- First segment of a robot thumb. An actuator rod pushes it; it must press on objects with a broad pad and drive the thumb's tip.
- Datum: knuckle axis, thumb open; x to the tip, z to the back. All pins run along y.
- Pivot: 3 mm pin at (6, 8), held in two ears 6.6 mm apart and 14.4 mm over all. It turns about 65°.
- Rod: eye 5 mm thick with a 3.1 mm hole, at (−1, 19), coming from behind; 45 N.
- Tip: a lever 7.8 mm thick, on a 3 mm pin at (44, −12).
- Side bars run from (0, 0) to (43, 0), between 7.5 and 10 mm from the middle plane. They are 6.6 mm wide, with round ends of 4.3 mm radius, and swing past this part.
- The knuckle itself is a boss of 4.2 mm radius, 14.4 mm wide.
- 50 a year; indoor use.

The rod works above the pivot and the pad lies below the side bars, so the shape becomes a narrow fin on a wide pad. It is sintered in PA12, on its side, as one piece.

The fin puts the rod's screw 13 mm from the pivot. Two ears of 2.8 mm hold an M3 sunk screw in 3.2 mm holes, with 5.6 mm between them for the eye. At 45 N the ear without the countersink sees about 22.5 / (2.8 × 3) = 2.7 MPa.

The hub is 6 mm wide, which leaves 0.3 mm to each ear of the frame. Its pin is pressed into a 2.97 mm hole and turns in the ears. The belly of the fin is cut back round the knuckle boss.

The pad is 20 mm wide and stays below the side bars. Toward the tip it narrows to two prongs, 14.4 mm over all with an 8.4 mm gap, drilled to 3.1 mm for the tip's pin.

CAD program (CadQuery, mm):

```python
"""Thumb phalanx."""

import math
import cadquery as cq

PLAY = 0.6  # between printed faces that move
EASY = 0.1  # a drilled hole over the pin or shoulder that turns in it
TIGHT = 0.03  # a reamed hole under the dowel that is pressed into it
LEAD = 0.5  # lead-in chamfer
SUNK_HEAD, SUNK_DEPTH = 2.24, 0.62  # ISO 10642, times d
COMPACT_ROD = 5
COMPACT_EYE_R = 3
FINGER_AXLE = (5, 2.5, 15, 8)
JOINT_PIN = (3, 14)
EYE_GAP = COMPACT_ROD + PLAY  # between the ears beside the rod's eye
SCREW_PIN_HOLE = 3.2  # for the M3 screws through the compact actuators' eyes
SIDE_LINK = 43
LINK_THICK = 2.5
PHALANX_PIVOT = (6, 8)
DRIVE_EYE = (-1, 19)
TIP_LEVER = 12
TIP_LEVER_ANGLE = -85
DIGIT_HALF, NOSE_HALF, HUB_HALF, LUG_HALF = FINGER_AXLE[2] / 2 + LINK_THICK, (FINGER_AXLE[2] - PLAY) / 2, 3, 3.9
AXLE_BOSS, PIN_BOSS, DRIVE_BOSS = 4.2, 3.2, 4.4  # radii
FIN_BACK = [(-0.5, 23.3), (37.5, 4)]
THUMB_CREST = (20, 14)
FIN_BELLY = [(37.5, 1), (28, -2.5), (26, -8), (15.5, -8), (16.6, -1), (15.5, 3.2), (12, 5), (5, 5.5), (-3.5, 16)]  # on round the knuckle's way
FIN_PLAN = [(-6, 5.6), (6, 5.6), (38, 2.5)]  # x, half the width
PAD_SIDE = [(15.3, -6), (15, -9.3), (20, -11.5), (36, -11.5), (36, -7.4)]
PAD_PLAN = [(15, DIGIT_HALF), (35, DIGIT_HALF), (42, NOSE_HALF), (48, NOSE_HALF)]  # x, half the width: it narrows to its two prongs


def polar(r, angle, centre=(0, 0)):
    return centre[0] + r * math.cos(math.radians(angle)), centre[1] + r * math.sin(math.radians(angle))


def bearing(a, b):
    return math.degrees(math.atan2(b[1] - a[1], b[0] - a[0]))


TIP_PIN = polar(TIP_LEVER, TIP_LEVER_ANGLE, (SIDE_LINK, 0))  # on the phalanx


def cone(at, way, r1, r2, length):
    return cq.Solid.makeCone(r1, r2, length, cq.Vector(*at), cq.Vector(*way))


def countersink(body, at, way, d):
    return body.cut(cone(at, way, SUNK_HEAD * d / 2, d / 2, SUNK_DEPTH * d))


def through(body, at, d, half, lead=0.3):
    """Across a digit at a point of its side view, between two faces that lie half from its middle."""
    body = body.cut(cq.Workplane("XZ").center(*at).circle(d / 2).extrude(half, both=True))
    if lead:
        for s in (1, -1):
            body = body.cut(cone((at[0], s * half, at[1]), (0, -s, 0), d / 2 + lead, d / 2, lead))
    return body


def web(plane, a, ra, b, rb):
    """On a workplane: two circles and what lies between their tangents."""
    along, spread = bearing(a, b), math.degrees(math.acos((ra - rb) / math.dist(a, b)))
    return (
        plane.moveTo(*polar(ra, along - spread, a))
        .lineTo(*polar(rb, along - spread, b))
        .threePointArc(polar(rb, along, b), polar(rb, along + spread, b))
        .lineTo(*polar(ra, along + spread, a))
        .threePointArc(polar(ra, along + 180, a), polar(ra, along - spread, a))
        .close()
    )


def both_sides(side):
    """A prism upon an outline that is given by x and half its width."""
    points = side + [(x, -y) for x, y in side[::-1]]
    return cq.Workplane("XY").polyline(points).close().extrude(30, both=True)


fin = (
    cq.Workplane("XZ")
    .moveTo(*FIN_BACK[0])
    .threePointArc(THUMB_CREST, FIN_BACK[-1])
    .polyline(FIN_BELLY, includeCurrent=True)
    .close()
    .extrude(DIGIT_HALF, both=True)
    .union(web(cq.Workplane("XZ"), DRIVE_EYE, DRIVE_BOSS, PHALANX_PIVOT, PIN_BOSS).extrude(DIGIT_HALF, both=True))
    .intersect(both_sides(FIN_PLAN))
)
for s in (1, -1):  # room for the frame's ears
    for axle in ((11.5, 0), (0, 0)):
        side = cq.Workplane("XZ", origin=(0, -s * HUB_HALF, 0))
        fin = fin.cut(web(side, PHALANX_PIVOT, PIN_BOSS + PLAY, axle, AXLE_BOSS + PLAY).extrude(s * DIGIT_HALF))

# way for the rod
ahead = DRIVE_EYE[0] + COMPACT_EYE_R + PLAY
fin = fin.cut(
    cq.Workplane("XZ")
    .polyline([(ahead, 30), (ahead, DRIVE_EYE[1] - 1), (-0.5, 4), (-10, 4), (-10, 30)])
    .close()
    .extrude(EYE_GAP / 2, both=True)
)

body = (
    cq.Workplane("XZ")
    .polyline(PAD_SIDE)
    .close()
    .extrude(DIGIT_HALF, both=True)
    .union(web(cq.Workplane("XZ"), (33, -9.3), 2, TIP_PIN, PIN_BOSS).extrude(DIGIT_HALF, both=True))
    .intersect(both_sides(PAD_PLAN))
)

# the fork and the lead-in at its mouth
gap = 2 * LUG_HALF + PLAY
mouth = TIP_PIN[0] + PIN_BOSS
body = body.cut(
    cq.Workplane("XY")
    .box(50 - PAD_SIDE[-1][0], gap, 20, centered=(False, True, False))
    .translate((PAD_SIDE[-1][0], 0, -20))
)
body = body.cut(
    cq.Workplane("XY", origin=(0, 0, TIP_PIN[1]))
    .polyline([
        (mouth, -gap / 2 - LEAD),
        (mouth, gap / 2 + LEAD),
        (mouth - 3 * LEAD, gap / 2),
        (mouth - 3 * LEAD, -gap / 2),
    ])
    .close()
    .extrude(PIN_BOSS, both=True)
)

body = body.union(fin)
body = through(body, PHALANX_PIVOT, JOINT_PIN[0] - TIGHT, HUB_HALF)
body = through(body, TIP_PIN, JOINT_PIN[0] + EASY, NOSE_HALF)
body = through(body, DRIVE_EYE, SCREW_PIN_HOLE, FIN_PLAN[0][1], 0)
body = countersink(body, (DRIVE_EYE[0], FIN_PLAN[0][1], DRIVE_EYE[1]), (0, -1, 0), 3)

result = body
```
